- Carries a 100 W motor and a belt idler in a robot's arm. Both belts are tensioned along x, by 3 mm.
- Datum: the elbow axis, z from the arm's underside.
- Arm pads at z = 29, M4: (23.5, -38.5), (77, -49.5), (42, 2).
- Motor at (52.5, -24), standing on top: pilot 30 mm, two M4 on a 46 mm circle at -45°. Both screws go down into a 4 mm nut plate, which lies against the mount's underside and slides with the motor.
- Idler axis: (103, -17.5). Lower bearing 8 x 16 x 5 with an 18 x 1.1 mm flange; upper 8 x 19 x 6, on a wave spring 1.6 mm high that pushes with 52 N.
- The idler hangs below: belt at z = 16 to 26, 175 N at peak.
- The idler's end screw clamps the inner rings only.
- Quantity: 400 a year.

Two belts need two adjustments. The plate slides on the arm by slotted holes for the second belt, and the motor slides on the plate for the first. Each slot allows 3 mm.

The belt pulls below both bearings, so their spacing matters. A boss 23 mm across rises to z = 50 and puts them 16.6 mm apart. The lower one then sees 175 x 26 / 16.6 = 274 N from this belt.

That bearing is pressed in, with its flange against the underside, and locates the idler. The upper one slides in its 19 mm bore on the spring, so the end screw can't load the balls.

It is milled from 6061 block: a 6 mm plate with the boss in one piece. Both bores are cut in one clamping, so they share an axis.

The model, in build123d:

```python
"""J4 mount. Slides on the arm to tension the second belt; the motor slides on it to tension the first.

The lower bearing, in 16 N7, locates the idler. The upper one slides in 19 H7, and the wave spring under it holds the lower one's flange on its seat."""

import math
from types import SimpleNamespace as Sizes
from build123d import *

def polar(r, angle):
    return r * math.cos(math.radians(angle)), r * math.sin(math.radians(angle))


def bolt_circle(pcd, count, first=0, centre=(0, 0)):
    return [(centre[0] + x, centre[1] + y) for x, y in (polar(pcd / 2, first + 360 * k / count) for k in range(count))]


CLEAR = {3: 3.4, 4: 4.5, 5: 5.5, 8: 9}
EDGE = 0.5
MOTOR_40 = Sizes(side=40, flange=5, body=52, cap=20, pilot=30, pilot_high=2.5, pcd=46, screw=4, screws=2,
                 shaft=8, length=25, shoulder=10, step=3.5, key=3, key_length=18, end_screw=3)
IDLER_BEARING = Sizes(bore=8, outer=16, seat=15.99, wide=5, flange=18, lip=1.1, lands=(5.3, 5.9))  # F688; the radii of its rings' lands
FLOATING_BEARING = Sizes(bore=8, outer=19, wide=6, lands=(5.7, 7.8))  # 698
WAVE_SPRING = Sizes(outer=18.8, inner=14.8, strip=0.25, waves=3, free=3, fitted=1.6)  # for a 19 bore: 52 N as fitted, 37 N a mm
J4_MOTOR_AT = (52.5, -24)
IDLER_AT = (103, -17.5)
MOUNT_Z = 29
MOUNT_SCREWS = [(23.5, -38.5), (77, -49.5), (42, 2)]
MOUNT_THICK, MOUNT_TOP, MOUNT_BOSS, ADJUST = 6, 50, 23, 3
MOUNT = [(*MOUNT_SCREWS[0], 6.5), (*MOUNT_SCREWS[1], 5.5), (*IDLER_AT, MOUNT_BOSS / 2 + 0.5), (*MOUNT_SCREWS[2], 6.5), (33, -7, 6.5)]
UP = (Align.CENTER, Align.CENTER, Align.MIN)


def hull(circles, grow=0, z=0):
    """The taut outline round circles that are listed counter-clockwise."""
    rounds = [(Vector(x, y), r + grow) for x, y, r in circles]
    pairs = list(zip(rounds, rounds[1:] + rounds[:1]))
    ways = [math.degrees(math.atan2((b - a).Y, (b - a).X) - math.acos((p - q) / (b - a).length)) for (a, p), (b, q) in pairs]
    with BuildSketch(Plane.XY.offset(z)) as outline:
        with BuildLine():
            for k, ((a, p), (b, q)) in enumerate(pairs):
                CenterArc(a, p, ways[k - 1], (ways[k] - ways[k - 1]) % 360)
                Line(a + Vector(polar(p, ways[k])), b + Vector(polar(q, ways[k])))
        make_face()
    return outline.sketch


def obround(start, end, wide, z=0):
    return hull([(*start, wide / 2), (*end, wide / 2)], z=z)


def slot(at, wide, z=0):
    """A belt-tensioning slot along x."""
    return obround((at[0] - ADJUST / 2, at[1]), (at[0] + ADJUST / 2, at[1]), wide, z)


def posts(points, d, z0, z1, mode=Mode.ADD):
    with Locations(*[(x, y, min(z0, z1)) for x, y in points]):
        Cylinder(d / 2, abs(z1 - z0), align=UP, mode=mode)


def holes(points, d, z0, z1):
    posts(points, d, z0, z1, Mode.SUBTRACT)


def lead_in(at, d, face, way, size=EDGE):
    """A chamfer at the mouth of a bore that runs from face along way (1 is up)."""
    with Locations(Location((*at, face), (0 if way > 0 else 180, 0, 0))):
        Cone(d / 2 + size, d / 2 - size, 2 * size, align=UP, mode=Mode.SUBTRACT)


def motor_screws(motor, centre=(0, 0), first=45):
    return bolt_circle(motor.pcd, motor.screws, first, centre)


SPRING_Z = MOUNT_TOP - FLOATING_BEARING.wide - WAVE_SPRING.fitted

with BuildPart() as mount:
    extrude(hull(MOUNT, 0, MOUNT_Z), MOUNT_THICK)
    posts([IDLER_AT], MOUNT_BOSS, MOUNT_Z, MOUNT_TOP)
    holes([IDLER_AT], IDLER_BEARING.seat, MOUNT_Z, MOUNT_TOP)
    holes([IDLER_AT], FLOATING_BEARING.outer, SPRING_Z, MOUNT_TOP)
    lead_in(IDLER_AT, FLOATING_BEARING.outer, MOUNT_TOP, -1, 0.3)
    lead_in(IDLER_AT, IDLER_BEARING.outer, MOUNT_Z, 1, 0.3)
    extrude(slot(J4_MOTOR_AT, MOTOR_40.pilot + 0.2, MOUNT_Z), MOUNT_THICK, mode=Mode.SUBTRACT)
    for at in MOUNT_SCREWS + motor_screws(MOTOR_40, J4_MOTOR_AT, -45):
        extrude(slot(at, CLEAR[4], MOUNT_Z), MOUNT_THICK, mode=Mode.SUBTRACT)

result = mount.part
```
